We need the cover for the battery bay in the back of a toy robot, 100,000 a year. It must come off only with a tool, and it is also styling: its top should stand up behind the neck, above the shoulders at 68.6 mm.

Heights are from the waist line, widths about the centreline, depths outward from the flat platform that the cover lies on. The platform is 10.8 wide from height 12.2 to 20.9, then 51 wide, growing to 55 at its top edge, 62.5. Stay below 80, where the turning head comes near.

On the centreline, at heights 17 and 58.6, the platform has round spigots 4.8 across and 1 high, with blind holes of 2.1 that go 6.3 deep. Between them the cell stands 1 mm proud, and its leads rise to 3.9 mm. The only load is a child's fingers. Indoor use.

The cover has to clear leads 3.9 mm high, so I make it 5.6 mm deep with a 1.5 mm skin, which leaves 4.1 mm inside. ABS, injection moulded as one open tray with 1.5° draft, suits a visible part at this volume.

The outline follows the platform up to a height of about 58 mm, then widens to about 63 mm and rises to 73.6 mm, behind the neck. That part overhangs the platform, so a 1.1 mm rib across the inside, just below height 62.5, closes the bay from above.

Two 2.6 × 8 tapping screws hold it. Their bosses are 7.6 mm across and take the spigots in 1 mm deep sockets, which locate the cover. The heads seat 2.5 mm above the platform, so 5.5 mm of screw goes into the 6.3 mm holes, and the heads lie below the surface. A 1.8 mm chamfer runs round the outer edge; the inside is chamfered too, so the wall there stays near 1.6 mm. Beside the lower screw's head the chamfer leaves a rim of only 0.36 mm at the outer face; it thickens to 1.4 mm within the first millimetre of depth and carries no load.

CAD program (CadQuery, mm):

```python
"""Back pack. The cover of the cell and its plug; its top stands behind the neck.
y is the height above the waist line; the platform is z = 0, and the cover stands out from it toward -z."""

import math
import cadquery as cq

WALL = 1.7  # the robot's shells; this cover's skin is 0.2 thinner
DRAFT = 1.5  # degrees, shells
RIB_DRAFT = 0.7  # degrees, bosses and ribs
FAR = 60  # beyond any shell
BIG = (2.6, 8, 2.1, 5.4, 5.4)
SPIGOT = 1  # the platform's spigot enters the cover's boss by this much
SEAT = 2.5  # from the joint to the underside of the screw's head
BOSS_WALL = 1.1
PLATFORM = [(5.4, 12.2, 5.2), (5.4, 20.9, 1), (25.5, 20.9, 2), (27.5, 62.5, 3)]
PACK, PACK_H = [(5, 12, 4.8), (5, 21, 1), (25.5, 21, 3), (27.4, 58, 20), (31.6, 67.5, 2), (26, 73.6, 5)], 5.6
PACK_SCREWS = [(0, 17, 0), (0, 58.6, 0)]


def tan(degrees):
    return math.tan(math.radians(degrees))


def both(half):
    """An outline that is symmetric about x = 0, from its half at +x."""
    return [*half, *((-x, y, radius) for x, y, radius in reversed(half))]


def outline(points, z, grow=0):
    """A closed wire through counterclockwise corners (x, y, radius), grown outward by grow."""
    corners = [cq.Vector(x, y, z) for x, y, _ in points]
    arcs = []
    for k, corner in enumerate(corners):
        come = (corner - corners[k - 1]).normalized()
        go = (corners[(k + 1) % len(corners)] - corner).normalized()
        bend = math.atan2(come.cross(go).z, come.dot(go))
        out = cq.Vector(come.y + go.y, -come.x - go.x, 0).normalized()
        corner = corner + out * (grow / math.cos(bend / 2))
        radius = max(points[k][2] + math.copysign(1, bend) * grow, 0.15)
        reach = radius * math.tan(abs(bend) / 2)
        middle = corner + (go - come).normalized() * (radius * (1 / math.cos(bend / 2) - 1))
        arcs.append((corner - come * reach, middle, corner + go * reach))
    edges = []
    for arc, following in zip(arcs, arcs[1:] + arcs[:1]):
        edges.append(cq.Edge.makeThreePointArc(*arc))
        edges.append(cq.Edge.makeLine(arc[-1], following[0]))
    return cq.Wire.assembleEdges(edges)


def stack(points, *levels):
    """An outline carried along z through levels (z, grow)."""
    return cq.Workplane(obj=cq.Solid.makeLoft([outline(points, z, grow) for z, grow in levels], True))


def turned(profile):
    """A profile of (radius, z) turned about the z axis."""
    points = [(0, profile[0][1]), *profile, (0, profile[-1][1])]
    return cq.Workplane("XZ").polyline(points).close().revolve(360, (0, 0), (0, 1))


# the cover, with a chamfer round its top
edge = 1.8
lean = tan(DRAFT) * (PACK_H - edge)
pack = stack(both(PACK), (0, 0), (edge - PACK_H, -lean), (-PACK_H, -lean - edge))

# The room in a shell, less the bosses and ribs that stand in it.
wall = WALL - 0.2
room = stack(both(PACK), (1, -wall), (wall - PACK_H + 1, -wall - 0.15), (wall - PACK_H, -wall - 1.15))

spread = 2 * tan(0.55) * (FAR + 1)
shelf = (
    cq.Workplane("XY", origin=(0, PLATFORM[-1][1] - 0.6, 1))
    .rect(FAR + 10, 1.1)
    .workplane(offset=-FAR - 1)
    .rect(FAR + 10 + spread, 1.1 + spread)
    .loft(ruled=True)
)
room = room.cut(shelf)

boss_radius = BIG[4] / 2 + BOSS_WALL
boss = turned([(boss_radius, 2), (boss_radius + tan(RIB_DRAFT) * (FAR + 2), -FAR)])
for spot in PACK_SCREWS:
    room = room.cut(boss.translate(spot))

pack = pack.cut(room)

# spigot's socket, shank and counterbore
socket, shank, head = BIG[3] / 2 - 0.2, BIG[0] / 2 + 0.1, BIG[4] / 2
bore = turned([
    (socket, 0.5),
    (socket, -SPIGOT),
    (shank, -SPIGOT),
    (shank, -SEAT),
    (head, -SEAT),
    (head + tan(RIB_DRAFT) * (FAR - SEAT), -FAR),
])
for spot in PACK_SCREWS:
    pack = pack.cut(bore.translate(spot))

result = pack
```
